Between the elbow of a robot and its turning forearm sits a reducer that needs a spacer and a guard. Measure forward from the elbow's machined face, which is 200 mm across. The reducer's 116 mm body passes into the elbow; its 147 mm flange must seat 10 forward of the face, held by eight M6 on a 134 circle that run on into the elbow. The forearm's flange, also 200 across, turns 45 forward of the face. A zero plate, 34 x 11, with two M3 screws 12 apart, must sit at one side close to that gap: on the left, looking forward, with its screws 37 forward of the face and evenly above and below the axis. The elbow's nearest M6 thread on that side lies 12.5° above the axis. The joint sees 260 N m of twist at peak and about 230 N m of bending, in welding spatter. 400 pieces a year.

One turned cup does both jobs. Its floor, 10 mm thick with a 116 mm bore, is the spacer between reducer and elbow. Its wall, 8 mm thick, covers the reducer and ends 44 mm from the face, 1 mm short of the turning forearm. The outside is 200 mm, flush with both neighbours.

I turn it from thick 6061-T6 tube, which wastes little metal in the middle, and lacquer the wall only. The bore and both faces of the floor stay bare: the reducer's body has just 0.05 mm of play in the bore, and lacquer between the clamped faces would creep and slacken the screws. The eight screws pass through 6.6 mm holes and clamp reducer, floor and elbow in one stack. With about 9 kN each, friction holds 8 × 9 kN × 0.15 × 67 mm = 720 N m, against 260 at peak.

The 184 mm inside leaves 18.5 mm round the reducer's flange. For the zero plate I mill a flat 1 mm deep near the front edge, 28 mm wide on this diameter, with two M3 threads through the wall.

The part in CadQuery (millimetres):

```python
"""J4 ring. Z runs forward from the elbow's face and Y points down, so -X is the left side, looking forward."""

import cadquery as cq

J4_UP = 170
LEAD_IN = 0.5
CLEAR = {3: 3.4, 4: 4.5, 5: 5.5, 6: 6.6, 8: 9, 10: 11, 12: 13.5, 16: 18}
BODY_D, CASE_PCD, CASE_N = 116, 134, 8
J4_R = 100
J4_FACE = 207
J4_RING_T = 10
J4_RING_L = 44
J4_ZERO_FACE, J4_ZERO_SCREWS = -99, [(J4_FACE + 37, J4_UP - 6), (J4_FACE + 37, J4_UP + 6)]

# Flange and rim, with a lead-in on every outside corner
ring = (
    cq.Workplane("XZ")
    .polyline([
        (BODY_D / 2, 0),
        (J4_R, 0),
        (J4_R, J4_RING_L),
        (J4_R - 8, J4_RING_L),
        (J4_R - 8, J4_RING_T),
        (BODY_D / 2, J4_RING_T),
    ])
    .close()
    .revolve(360, (0, 0), (0, 1))
    .edges("%CIRCLE")
    .filter(lambda e: e.radius() < J4_R - 9 or abs(e.Center().z - J4_RING_T) > 1)
    .chamfer(LEAD_IN)
)

# case screws
case_screws = (
    cq.Workplane("XY")
    .polarArray(CASE_PCD / 2, -32.5, 360, CASE_N)
    .circle(CLEAR[6] / 2)
    .extrude(J4_RING_T + 1)
)

# flat for the zero plate
zero_flat = (
    cq.Workplane("YZ", origin=(J4_ZERO_FACE, 0, 0))
    .center(0, 43)
    .rect(48, 26)
    .extrude(-2)
)

# zero plate screws, M3 through the rim
zero_screws = (
    cq.Workplane("YZ", origin=(J4_ZERO_FACE, 0, 0))
    .pushPoints([(z - J4_UP, y - J4_FACE) for y, z in J4_ZERO_SCREWS])
    .circle(3 / 2)
    .extrude(8.5)
)

result = ring.cut(case_screws).cut(zero_flat).cut(zero_screws)
```
